Under a floor robot, a turntable with two wheels swivels endlessly, and this part closes it from below against dust and hair. From the swivel's axis at the height of the axle (mm), the upper half is 38.8 across, with pilots for 2.3 mm tapping screws at x ±15 and 1.9 holes at y ±16.9; the 2 mm axle lies along y and is carried at y ±6.9, with wheels 24 by 5 at y ±10.5 and a gear 15.25 across between them. The surrounding chassis has a hole 40.6 across and its underside is 9 below the axle, where this part should end too, with screw heads 4.4 across sunk in. The robot's weight pushes the axle up, away from this part, which has to hold only the axle and wheels, about 4 g, or 4 N in a 100 g drop. We build 200,000 robots a year with one each.

With 4 N at most to hold, a cheap stiff plastic will do: ABS, injection moulded as a shallow dish with 1.2 mm walls.

It parts from the upper half at the axle's centre, so the axle is simply laid in and shut between half-round seats. Those in this part sit on two ribs, 12 mm long and 1.4 thick, right under the places where the axle is carried.

Two tapered pegs enter the holes at y ±16.9 and line up the seats before the screws pull tight. The screw heads sink into wells and leave 1.6 mm of land under them.

The wheel slots are 20 x 6 mm. At the inner face of the floor the wheel is 2 x √(12² - 7.8²) = 18.2 mm long, so 0.9 stays free at each end, and hair has little room to enter. The floor can't be thicker: the gear passes it by less than 0.2 mm.

The model, in FreeCAD:

```python
"""Carrier cover, the right way up. The origin is on the swivel's axis at the ground, 12 below the axle."""

import math
import FreeCAD as App
import Part
from FreeCAD import Vector

DRAFT = 0.7
WALL = 1.4  # thickness of the ribs, and height of the pegs
THIN = 1.2  # rim and floor
CLEAR = 2.6
WELL = 5.2
SEAT = 1.6
GROUND = 3  # height of the underside above the ground
RUNNING = 2.15
SWIVEL_D = 38.8
WHEEL_D = 24
WHEEL_W = 5
WHEEL_Y = 10.5
WHEEL_SLOTS = [(0, side * (WHEEL_Y + 0.1)) for side in (-1, 1)]
AXLE_Z = WHEEL_D / 2
CARRIER_BOX = (20, 15.2)
CARRIER_SCREWS = [(-15, 0), (15, 0)]
CARRIER_PEGS = [(0, -16.9), (0, 16.9)]
MIDDLE = [(0, 0)]


def peg(spots, d, z0, z1, taper=DRAFT):
    """Round bosses or holes, d across at z0 and narrowing toward z1."""
    height = abs(z1 - z0)
    radii = [d / 2, d / 2 - height * math.tan(math.radians(taper))]
    if z1 < z0:
        radii.reverse()
    bases = [Vector(x, y, min(z0, z1)) for x, y in spots]
    if taper:
        return [Part.makeCone(radii[0], radii[1], height, base) for base in bases]
    return [Part.makeCylinder(d / 2, height, base) for base in bases]


def oblong(x, y, z, w, l, r=0):
    """Outline w by l centred on x, y, with corners of radius r."""
    a, b = w / 2 - r, l / 2 - r
    corners = [Vector(x + i * a, y + j * b, z) for i, j in ((1, 1), (-1, 1), (-1, -1), (1, -1))]
    if not r:
        return Part.makePolygon(corners + corners[:1])
    outward = [Vector(r, 0, 0), Vector(0, r, 0), Vector(-r, 0, 0), Vector(0, -r, 0)]
    edges = []
    for i in range(4):
        j = (i + 1) % 4
        edges.append(Part.makeCircle(r, corners[i], Vector(0, 0, 1), 90 * i, 90 * (i + 1)))
        edges.append(Part.makeLine(corners[i] + outward[j], corners[j] + outward[j]))
    return Part.Wire(edges)


def pad(spots, w, l, z0, z1, r=0, taper=DRAFT):
    """Oblong pads or pockets, w by l at z0 and narrowing toward z1."""
    inset = abs(z1 - z0) * math.tan(math.radians(taper))
    blocks = []
    for x, y in spots:
        start = oblong(x, y, z0, w, l, r)
        if taper:
            end = oblong(x, y, z1, w - 2 * inset, l - 2 * inset, r - inset if r else 0)
            blocks.append(Part.makeLoft([start, end], True, True))
        else:
            blocks.append(Part.Face(start).extrude(Vector(0, 0, z1 - z0)))
    return blocks


def axle_seats():
    length = CARRIER_BOX[1] + 1
    return Part.makeCylinder(RUNNING / 2, length, Vector(0, -length / 2, AXLE_Z), Vector(0, 1, 0))


cover = peg(MIDDLE, SWIVEL_D, AXLE_Z, GROUND)[0]
cover = cover.makeFillet(1, [e for e in cover.Edges if abs(e.CenterOfMass.z - GROUND) < 0.01])
cover = cover.cut(peg(MIDDLE, SWIVEL_D - 2 * THIN, AXLE_Z, GROUND + THIN))

ribs = pad([(0, side * (CARRIER_BOX[1] - WALL) / 2) for side in (-1, 1)], 12, WALL, GROUND + 1, AXLE_Z, taper=0.55)
posts = pad([(x + math.copysign(0.2, x), y) for x, y in CARRIER_SCREWS], 7.8, 7.6, GROUND + 1, AXLE_Z, 2.5)
posts += pad(CARRIER_PEGS, 3.2, 4.2, GROUND + 1, AXLE_Z, 1.2)
pegs = peg(CARRIER_PEGS, 1.8, AXLE_Z, AXLE_Z + WALL, taper=4)
cover = cover.fuse(ribs + posts).removeSplitter()
cover = cover.fuse(pegs).removeSplitter()

cover = cover.cut(pad(WHEEL_SLOTS, 20, WHEEL_W + 1, GROUND, GROUND + THIN, 0.5, 0))
cover = cover.cut(peg(CARRIER_SCREWS, WELL - 0.2, GROUND, AXLE_Z - SEAT))
cover = cover.cut(peg(CARRIER_SCREWS, CLEAR, AXLE_Z - SEAT, AXLE_Z, 0))
cover = cover.cut(axle_seats())

result = cover.removeSplitter()
Part.show(result)
```
